Two toothed discs, one each side of a fixed gear case, together drive a track belt. Design the disc; it must serve on either side. All distances run outward from the belt's middle plane.

- Belt: HTD 8M, 25 mm wide, 20 teeth on the pulley. A 12.5 mm groove in its middle leaves the teeth at both edges.
- Shaft: 7.00 mm square with 1.1 mm corners, from a shoulder at 14.3 mm to its end at 18.0 mm. An 11 mm washer and a screw pull the disc on with about 1,900 N.
- Gear case: web to 5.75 mm; drum 18.8 mm in radius, face at 12.5 mm on one side and 9.2 mm on the other; seal boss 18 mm in diameter, to 14.0 mm.
- Side plate: at 15 mm, with a recess 23.5 mm in diameter to 18.6 mm, and from there an 11.5 mm hole right through, which clears the washer.

Peak torque is 1.58 N·m for the pair. Wet grit gets everywhere, and the seal behind the disc needs shelter. 160 a year.

The disc has to wrap round the gear case, so it is a cup. The toothed rim runs from 6.25 to 12.5 mm, and a pocket of 19.3 mm radius clears the drum by 0.5 mm. A second step, 19 mm wide, covers the seal boss. Grit must pass both narrow gaps before it reaches the seal.

The tooth gaps are 3.55 mm deep, which leaves a 1.9 mm rim over the pocket. The web outside is 1.6 mm thick and stops 0.4 mm short of the side plate.

A 22 mm hub reaches into the plate's recess and gives the square 3.7 mm of grip. The hole is 7.03 mm, so the disc slides on by hand. The hub ends at 18.2 mm, 0.2 mm past the shaft, so the washer clamps the disc and not the shaft.

I mill it from 6061-T6 bar. The gaps' 2.7 mm radius lets a small end mill cut the teeth, with no gear cutter.

CAD program (CadQuery, mm):

```python
"""Drive disc. Half of a drive pulley, clamped against the shaft's shoulder. Its cup and the gear case make a labyrinth before the lip seal."""

import cadquery as cq

BELT_W = 25
PULLEY_TEETH = 20
PULLEY_R, GAP_R, GAP_DEPTH, TIP_R = 49.56 / 2, 2.7, 3.55, 0.9  # deep enough for the standard's tooth
GUIDE_W = 11.5
B6700 = (10, 15, 3, 12)
SHIM = 0.2
LIP_SEAL = (10, 14, 3)
BEARING_Z = 7.8
SEAL_Z = BEARING_Z + B6700[2] + SHIM
BOSS_END = SEAL_Z + LIP_SEAL[2]
SQUARE_Z = BOSS_END + 0.3
SQUARE_END = 18
SQUARE = 7
SQUARE_R = 1.1
SQUARE_PLAY = 0.03
DRUM_R = 18.8
DRUM_FACE = 10.9
CASE_BOSS_D = 18
CAP_T = 1.6
DISC_GAP, DISC_WEB_D, DISC_WEB_T, DISC_BOSS_D, DISC_END = 0.5, 42, 1.6, 22, SQUARE_END + 0.2
DISC_RIM_Z, DISC_WEB_Z = GUIDE_W / 2 + DISC_GAP, DRUM_FACE + CAP_T + DISC_GAP


def pulley_outline():
    """20 teeth for an HTD 8M belt; a tooth points along X."""
    outline = (
        cq.Sketch()
        .circle(PULLEY_R)
        .parray(PULLEY_R - GAP_DEPTH + GAP_R, 0, 360, PULLEY_TEETH)
        .circle(GAP_R, mode="s")
        .reset()
        .vertices()
        .fillet(TIP_R)
        .reset()
    )
    # half a pitch, from a gap on X to a tooth on X
    return outline.moved(cq.Location(cq.Vector(0, 0, 0), cq.Vector(0, 0, 1), 180 / PULLEY_TEETH))


def cylinder(d, z, end):
    """A cylinder on the axis, from z to end."""
    return cq.Workplane("XY", origin=(0, 0, z)).circle(d / 2).extrude(end - z)


DISC_SQUARE = (SQUARE + SQUARE_PLAY, SQUARE + SQUARE_PLAY, SQUARE_R)

cup = cylinder(2 * (DRUM_R + DISC_GAP), DISC_RIM_Z, DISC_WEB_Z)
# shield over the lip seal
shield = cylinder(CASE_BOSS_D + 2 * DISC_GAP, DISC_WEB_Z, SQUARE_Z)
square = (
    cq.Workplane("XY")
    .rect(*DISC_SQUARE[:2])
    .extrude(DISC_END)
    .edges("|Z")
    .fillet(DISC_SQUARE[2])
)

disc = (
    cq.Workplane("XY", origin=(0, 0, DISC_RIM_Z))
    .placeSketch(pulley_outline())
    .extrude(BELT_W / 2 - DISC_RIM_Z)
    .union(cylinder(DISC_WEB_D, BELT_W / 2, DISC_WEB_Z + DISC_WEB_T))
    .union(cylinder(DISC_BOSS_D, BELT_W / 2, DISC_END))
    .cut(cup)
    .cut(shield)
    .cut(square)
)

result = disc
```
